- Carries an air-sensing box under a drone, between two payload rails.
- Datum: the middle of the box's underside; x right as seen from the front, y aft, mm.
- Box: 116 × 104 on plan, 0.4 kg, stands on the part. It takes 2.9 mm thread-forming screws from below at (±52, ±46).
- Rails: 12 mm tubes at x = ±77.5. Four clamps rest on the part's top face and take M3 screws from below at (±66, −44) and (±66, 12). 
- Worst load: a 20 g landing, 78 N in all.
- Weight matters more than looks. Outdoors, 50 a year.

Box and clamps both bear on the top face, so I use a flat sheet: 2 mm 6061, laser-cut, tumbled and anodised. It is 145 mm wide, which takes in the clamp screws with 6.5 mm to the edge, and 104 mm long like the box.

The rear clamps sit 34 mm ahead of the rear box screws, so the tray's tail is a short cantilever. In a 20 g landing each box screw brings about 20 N, which makes 0.67 N m at the clamp hole. The side strip there is 30.5 mm wide, or 27 mm beside the hole, and sees 37 MPa against 276 MPa.

That leaves metal to spare in the middle, where the box's own floor closes the gap. A window of 84 × 72 mm takes it out and saves about 32 g. Its corners have 10 mm radii, so the frame has no sharp notch. All eight screw holes are 3.4 mm.

The model, in CadQuery:

```python
"""Sensor tray. Its underside lies on z = 0, so the brief's datum is at z = 2."""

import cadquery as cq

CLEAR = {2: 2.4, 2.5: 2.9, 3: 3.4}  # ISO 273 clearance holes
PLATE_T = 2
RAIL_X = 77.5
CLAMP_SCREW = 11.5
SENSOR_CLAMPS = (44, 100)
BOX_Y, BOX, BOX_POST_AT = 88, (116, 104, 40), (52, 46)


def fourfold(x, y):
    return [(x, y), (-x, y), (-x, -y), (x, -y)]


def clamp_holes(ys):
    return [(s * (RAIL_X - CLAMP_SCREW), y) for y in ys for s in (1, -1)]


window = (
    cq.Workplane("XY")
    .box(84, 72, PLATE_T, centered=(True, True, False))
    .edges("|Z")
    .fillet(10)
)

tray = (
    cq.Workplane("XY")
    .box(2 * RAIL_X - 10, BOX[1], PLATE_T, centered=(True, True, False))
    .edges("|Z")
    .fillet(4)
    .cut(window)
    .faces(">Z")
    .workplane(origin=(0, 0, PLATE_T))
    .pushPoints(fourfold(*BOX_POST_AT) + clamp_holes([y - BOX_Y for y in SENSOR_CLAMPS]))
    .hole(CLEAR[3])
)

result = tray
```
